- A ring that bridges the space between an alternator's rear coil end and the housing's back wall. Air must pass the heat sink behind that wall before it reaches the rotor.
- All positions are measured rearward from the stator's rear face.
- Coil end: 118 mm across, straight from 3.5 to 10.5 mm, then rounded off to its end at 15.5 mm. Slot liners stand out 2 mm.
- Back wall: inner face at 26.5 mm. Its air windows lie within 111 mm diameter; open side vents lie outside 116 mm.
- Housing inside: 124 mm across at the stator, narrowing evenly to 118.4 mm at the back wall.
- Surroundings: class H winding (180 °C), 400 Hz stray field, vibration, dust and splashed water. Nothing loads the ring but the fan's suction.
- The complete stator is dipped in varnish afterwards.
- Quantity: 20,000 a year.

Without this ring, air from the side vents would take the short way into the rotor and miss the heat sink. The ring therefore starts at the slot liners' ends and runs 24 mm back, to 0.5 mm from the back wall. Its rear mouth, 115 mm inside, surrounds the air windows and stays within the vents.

Glass cloth and resin stand the coil's heat and insulate. A metal ring would pick up eddy currents from the stray field. With only suction to resist, a 0.5 mm wall is enough.

The first 11 mm is a plain 118.04 mm bore that slips over the coil end, where the varnish dip bonds it. Behind that the ring tapers. Carried on straight, it would be 119 mm outside and foul the housing, which is about 118.5 mm there; tapered, it clears by 1 mm a side. The bore only narrows towards the rear, so the ring draws off its winding mandrel in one direction.

The model, in CadQuery:

```python
"""Coil band. Black glass-cloth band round the rear coil end; the air that passes the rotor must come by the heat sink.

Z runs rearward from the ring's front end, which lies 2 mm behind the stator's rear face.
"""

import cadquery as cq

COIL_OUT = 59
BAND_L = 24
BAND_T = 0.5
BAND_SEAT = 11
BAND_TAPER = 1.5

inside = [(COIL_OUT + 0.02, 0), (COIL_OUT + 0.02, BAND_SEAT), (COIL_OUT - BAND_TAPER, BAND_L)]

result = (
    cq.Workplane("XZ")
    .polyline(inside + [(r + BAND_T, z) for r, z in inside[::-1]])
    .close()
    .revolve(360, (0, 0, 0), (0, 1, 0))
)
```
